The winding shaft of a clockwork toy joins the key to the mainspring and hands the spring's torque to a ratchet. Positions are in mm along the shaft from the motor's mid-plane, positive toward the key.
- Plastic bearings: 7.6 to 9.9 on both sides, with 0.3 end float in all.
- Spring hub, Ø8.2 outside: -7.45 to 3.0, must turn with the shaft.
- Ratchet plate, 0.3 thick: its face toward the key at 3.4, turns with the shaft and stays put.
- Drive gear, 1 thick, bore Ø4.27: next to the ratchet, turns freely with 0.1 float.
- Key: slides on from outside and grips from 27 to 37.
- Gear, ratchet and hub all go on from the end away from the key.
- Torque: up to 131 N mm at the key.
- Quantity: 100,000 a year.

Three neighbours turn with the shaft and one must not, so squares alternate with round seats. Both squares are 3 mm across: 131 / (0.208 × 3³) = 23 MPa in shear, little for mild steel. Their corners are rounded to Ø4, so the gear's Ø4.27 bore passes over the inner square to its Ø4.2 journal.

A Ø5.6 collar from 4.5 to 7.45 mm stops the gear and takes end thrust against the wall. The gear has 1.1 mm between collar and ratchet, so 0.1 mm of float. The step from square to journal seats the ratchet, and four small lugs are staked up behind it.

The far bearing runs on a Ø2.5 tail, small enough for every piece to slide over.

Cold heading forms tail, long square and collar from C10C wire, which is soft enough to form and stake. The inner square is milled afterwards, to give the ratchet a clean corner.

The model, in CadQuery:

```python
"""Arbor."""

import cadquery as cq

key_x = 27
end_play = 0.3
plate_in = 7.6
bearing_x = 9.9
square, square_corner, journal_d, tail_d, collar = 3, 4, 4.2, 2.5, (5.6, 4.5)  # the collar is diameter and start
key_grip, stake = 10, (1.6, 0.4, 0.3)  # four lugs, so wide, long and high, are staked up behind the click
main_gear_t, main_gear_float = 1, 0.1
click_t = 0.3
click_seat = collar[1] - main_gear_t - main_gear_float


def turned(corners):
    """Half a section (radius, z), to be revolved about z."""
    return cq.Workplane("XZ").polyline(corners).close().revolve(360, (0, 0, 0), (0, 1, 0))


def arbor_profile():
    (d, start), end = collar, plate_in - end_play / 2
    tip, r, journal, tail = key_x + key_grip, square_corner / 2, journal_d / 2, tail_d / 2
    return [(0, -bearing_x), (tail - 0.3, -bearing_x), (tail, 0.3 - bearing_x), (tail, -end), (square / 2 + 0.2, -end), (r, 0.5 - end), (r, click_seat), (journal, click_seat), (journal, start), (d / 2, start), (d / 2, end),
            (journal, end), (journal, bearing_x), (r, bearing_x + 0.3), (r, tip - 0.8), (square / 2 - 0.3, tip), (0, tip)]


def arbor_squares():
    return (end_play / 2 - plate_in, click_seat), (bearing_x, key_x + key_grip)


staked = True

wide, long, high = stake
back, flat = click_seat - click_t, square / 2

arbor = turned(arbor_profile())
for start, end in arbor_squares():
    arbor = arbor.cut(
        cq.Workplane("XY", origin=(0, 0, start))
        .circle(journal_d)
        .rect(square, square)
        .extrude(end - start)
    )

if staked:
    lug = (
        cq.Workplane("XZ")
        .polyline([(flat, back), (flat + high, back), (flat, back - long)])
        .close()
        .extrude(wide / 2, both=True)
    )
    notch = (
        cq.Workplane("XZ")
        .polyline([(flat, back - long), (flat - high / 2, back - long), (flat, back - 3 * long)])
        .close()
        .extrude(wide / 2, both=True)
    )
    for k in range(4):
        arbor = arbor.union(lug.rotate((0, 0, 0), (0, 0, 1), 90 * k))
        arbor = arbor.cut(notch.rotate((0, 0, 0), (0, 0, 1), 90 * k))

result = arbor
```
